- Ten a year, five on each side of one trailer.
- Holds the side's top rail above the frame, and gives tarpaulin and load straps a place to hook in.
- Heights are from the underside of the frame rail. The post stands against that rail's flat outer face, which reaches from 0 to 120 mm.
- The top rail is a 50 mm square tube with its underside at 340 mm. It lies centred on the post.
- Strap hooks of wire up to 8 mm enter from the outside at 140 and 235 mm.
- Not every outer face is free. Counted from the front, the third and fourth post of each side have the fender's back sheet welded over them from 100 mm up, and the fender's edge crosses the fifth at 140 mm. The first on the right carries the spare wheel's arm at 265 to 315 mm, and the wheel stands 8 mm off its face.
- Load: a person leaning on the top rail, 1 kN sideways at 365 mm.
- Outdoors; water must not stay inside.

A 1 kN push at 365 mm acts 245 mm above the frame rail's top edge, which is 245 N m. A 50 x 50 x 3 tube has a section modulus of about 8 cm³, so the stress there is about 31 MPa, and hardly more across the lower hole. The tube also matches the width of the top rail, so the faces line up for welding.

The piece is a 340 mm length of mild steel tube with two square saw cuts. Its open foot lets water out. Two 10 mm holes take the 8 mm hooks. They go through the outer wall only, which leaves the inner wall whole close above the frame, where bending is greatest. With holes in one face and square ends, the same post serves left and right; it is simply turned to face outward. Hooks can't enter everywhere, though: the third and fourth post of each side and the first on the right take none, because fender or spare wheel shuts off both holes, and the fifth of each side takes them only at 235 mm. Straps must be planned for the holes that stay free: both in the first post on the left and in the second of each side, and the upper one in the fifth. It is painted after welding.

The part in build123d (millimetres):

```python
"""Post."""

import math
from functools import cache
from build123d import *

X = Vector(1, 0, 0)
Z = Vector(0, 0, 1)
LOW = (Align.CENTER, Align.CENTER, Align.MIN)


def tan(a):
    return math.tan(math.radians(a))


def box_tube(w, h, wall):
    return {"type": "box", "w": w, "h": h, "wall": wall, "r": wall + 1}


SQ, WALL = 50, 3
SQUARE = box_tube(SQ, SQ, WALL)
FRAME_Z = 410
RAIL_Z = 800
POST_L = RAIL_Z - SQ - FRAME_Z
POST_HOLE = 10
POST_HOLE_ZS = (550, 645)


def facing(origin, z=Z, x=None):
    """A place whose z looks along z."""
    return Plane(Vector(origin), x_dir=x, z_dir=z).location


def holes(d, points, way=Z, depth=None):
    """Holes from the points along way, or right through both ways."""
    with Locations(*[facing(p, way) for p in points]):
        Cylinder(d / 2, depth or 300, align=LOW if depth else Align.CENTER, mode=Mode.SUBTRACT)


def section_of(section):
    """The outline of a stock section."""
    kind, wall, w, h = section["type"], section.get("wall"), section.get("w"), section.get("h")
    with BuildSketch() as outline:
        if kind == "box":
            RectangleRounded(w, h, section["r"])
            RectangleRounded(w - 2 * wall, h - 2 * wall, section["r"] - wall, mode=Mode.SUBTRACT)
        elif kind == "tube":
            Circle(section["d"] / 2)
            Circle(section["d"] / 2 - wall, mode=Mode.SUBTRACT)
        elif kind == "rect":
            Rectangle(w, h)
        elif kind == "channel":
            Rectangle(w, h, align=(Align.CENTER, Align.MIN))
            with Locations((0, wall)):
                Rectangle(w - 2 * wall, h, align=(Align.CENTER, Align.MIN), mode=Mode.SUBTRACT)
        elif kind == "angle":
            Polygon((0, 0), (w, 0), (w, wall), (wall, wall), (wall, h), (0, h), align=None)
        else:
            Polygon(*section["outline"], align=None)
            Polygon(*section["holes"][0], align=None, mode=Mode.SUBTRACT)
    return outline.sketch


def saw_off(section, length, start=(0, 0), end=(0, 0)):
    """A length of stock along x; start and end are the mitre and bevel of its cuts."""
    over = 150 if any(start + end) else 0
    extrude(Plane.YZ.offset(-over) * section_of(section), amount=length + 2 * over, dir=X)
    if over:
        split(bisect_by=Plane((0, 0, 0), z_dir=(1, -tan(start[0]), -tan(start[1]))), keep=Keep.TOP)
        split(bisect_by=Plane((length, 0, 0), z_dir=(1, -tan(end[0]), -tan(end[1]))), keep=Keep.BOTTOM)


@cache
def make_post():
    """It lies along x, which runs up from its foot at the frame rail's underside; FRAME_Z, RAIL_Z and POST_HOLE_ZS are heights above the road.
    Its outer wall, at +z, has holes for the hooks of straps."""
    with BuildPart() as post:
        saw_off(SQUARE, POST_L)
        holes(POST_HOLE, [(z - FRAME_Z, 0, SQ / 2) for z in POST_HOLE_ZS], -Z, WALL)
    return post.part


result = make_post()
```
